- Reinforces the right front corner of a battery box where a swivel castor is fixed under a thin ledge. The ledge is 2 mm sheet and would flex by itself.
- Datum: the outer face of the box's end wall, the underside of the ledge, and the castor's swivel axis.
- The swivel axis is 33 mm inside the wall's face.
- Castor: top plate 50 x 50, four M5 screws on a 38 mm square, which also pass through the ledge.
- End wall: two M5 holes, 9.5 above the ledge's underside, 15 ahead of the axis and 15 behind it.
- Room along the ledge: 27.2 ahead of the axis and 46 behind, where the ledge bends down. The bend's inside radius of 2 takes up the last 2 of these.
- The castor normally carries about 80 N, and its wheel trails 17 mm in any direction.
- Wet, gritty floors. One right-hand piece a skate, 200 a year.

The castor's force should reach the end wall, which is stiff in its own plane. An angle does this: one leg lies between ledge and castor, the other stands against the outside of the wall.

It is 2 mm DC01, laser-cut and bent once. The flat leg reaches 61 mm in from the wall's face and so covers the whole castor plate. The strip is 70 mm long, nearly the full depth of the ledge, to spread the force along the wall. It ends 43 mm behind the axis, 1 mm short of the ledge's bend. If it ran 2 mm further back, its upper edge would foul that bend by 0.3 mm, and the bracket wouldn't lie flat.

With the wheel trailing inward, 80 N acts 50 mm from the wall. That is 4 N m, or about 86 MPa at the bend of the 70 mm strip even if the ledge gave no help.

The upright leg is 19 mm high, enough for the two screws into the wall. All six holes are 5.5 mm, so the castor's own screws clamp castor, bracket and ledge together. The bracket is powder-coated.

The part in FreeCAD (millimetres):

```python
"""Castor bracket. The right one; its strip runs along the end wall for nearly the whole depth of the ledge.

It is drawn where it stands on the skate: x and y start from the skate's middle, z from the floor, and -y is ahead.
The end wall's outer face is at x = 333, the ledge's underside at z = 66, and the castor's swivel axis at x = 300, y = -488.
"""

import math

import FreeCAD as App
import Part
from FreeCAD import Vector

SHEET = 2
BEND_R = 2
M5_CLEAR = 5.5
BOX_X = 335
STEP_Y, LEDGE_Z = -442, 66
CASTOR_X = 300
CASTOR_Y = -488
CASTOR_HOLES = 38
CASTOR_H = LEDGE_Z - SHEET
BRACKET_Y, BRACKET_X, BRACKET_TOP, BRACKET_SCREW_Z = (-515, STEP_Y - BEND_R - 1), 272, 83, 75.5  # it ends 1 short of the ledge's bend
BRACKET_SCREW_Y = (CASTOR_Y - 15, CASTOR_Y + 15)
BOTH = (1, -1)


def grid(size, centre=(0, 0)):
    return [(centre[0] + i * size[0] / 2, centre[1] + j * size[1] / 2) for i in BOTH for j in BOTH]


def section_point(x, z):
    """A point of the bracket's section, at its front end."""
    return Vector(x, BRACKET_Y[0], z)


def bend(r):
    """A quarter arc about the bend's axis, from the strip under the ledge to the one on the wall."""
    x, z = BOX_X - SHEET - BEND_R, CASTOR_H + SHEET + BEND_R
    s = r * math.sqrt(0.5)
    return Part.Arc(section_point(x, z - r), section_point(x + s, z - s), section_point(x + r, z))


outer = bend(BEND_R + SHEET)
inner = bend(BEND_R)
section = Part.Wire([
    Part.makeLine(section_point(BRACKET_X, CASTOR_H), outer.StartPoint),
    outer.toShape(),
    Part.makeLine(outer.EndPoint, section_point(BOX_X, BRACKET_TOP)),
    Part.makeLine(section_point(BOX_X, BRACKET_TOP), section_point(BOX_X - SHEET, BRACKET_TOP)),
    Part.makeLine(section_point(BOX_X - SHEET, BRACKET_TOP), inner.EndPoint),
    inner.toShape(),
    Part.makeLine(inner.StartPoint, section_point(BRACKET_X, LEDGE_Z)),
    Part.makeLine(section_point(BRACKET_X, LEDGE_Z), section_point(BRACKET_X, CASTOR_H)),
])
bracket = Part.Face(section).extrude(Vector(0, BRACKET_Y[1] - BRACKET_Y[0], 0))

holes = [
    Part.makeCylinder(M5_CLEAR / 2, SHEET + 2, Vector(x, y, CASTOR_H - 1))
    for x, y in grid((CASTOR_HOLES, CASTOR_HOLES), (CASTOR_X, CASTOR_Y))
]
holes += [
    Part.makeCylinder(M5_CLEAR / 2, SHEET + 2, Vector(BOX_X - SHEET - 1, y, BRACKET_SCREW_Z), Vector(1, 0, 0))
    for y in BRACKET_SCREW_Y
]

result = bracket.cut(holes)
Part.show(result)
```
